- Closes the foot of a microphone body: it pushes the body tube up against a cap, and a swivel mount is clamped against its underside.
- Datum: that underside, z = 0. The mount bears on it between radii of 18.5 and 20.7 mm.
- It screws onto an M22 × 1 boss, which is threaded up to z = 6.
- The body tube is 45 mm outside and 42 mm inside; its foot stands at z = 9.5.
- Inside, the chassis widens above the boss: a 24 mm hub from z = 8, and two rails whose undersides slope from radius 16 mm at z = 8 to 20.6 mm at z = 13.5. Don't touch them, even when fully tightened.
- The tube must be earthed through this part.
- It is visible and handled; 4,000 a year.

It works as a large nut, so I turn it from brass tube stock, with lip, shoulder and thread cut in one chucking so that they run true to each other.

The floor is 5 mm thick, which gives five turns of the M22 × 1 thread. It also carries the mount's clamping force from a radius of about 20 mm in to the boss at 11 mm.

Above the floor, a 39.5 mm pocket clears the hub and the sloping rails. The ring is 9.5 mm high to the shoulder that carries the tube. A lip 2 mm high and 41.8 mm across centres the tube, with 0.2 mm of play for paint.

Outside it matches the tube's 45 mm, with a 0.2 mm chamfer at the seam. The lower edge has a 1.5 mm radius, which still leaves a flat out to 21 mm for the mount. Thread and shoulder are masked from the paint and earth the tube.

CAD program (CadQuery, mm):

```python
"""Base ring."""

import cadquery as cq

BODY_D = 45
BASE_H = 9.5
BASE_ROUND = 1.5
SEAM = 0.2
BODY_BORE = 42
BASE_FLOOR = 5
BASE_BORE = 39.5
BASE_LIP = 2
PAINT_FIT = 0.2
EDGE = 0.3
BOSS_D = 22

ring = (
    cq.Workplane("XY")
    .circle(BODY_D / 2)
    .extrude(BASE_H)
    .faces("<Z")
    .edges()
    .fillet(BASE_ROUND)
    .faces(">Z")
    .edges()
    .chamfer(SEAM)
)

lip = (
    cq.Workplane("XY", origin=(0, 0, BASE_H))
    .circle((BODY_BORE - PAINT_FIT) / 2)
    .extrude(BASE_LIP)
    .faces(">Z")
    .edges()
    .chamfer(EDGE)
)

ring = (
    ring.union(lip)
    .faces(">Z")
    .workplane(origin=(0, 0, 0))
    .cboreHole(BOSS_D, BASE_BORE, BASE_H + BASE_LIP - BASE_FLOOR)  # M22 x 1
)

result = ring
```
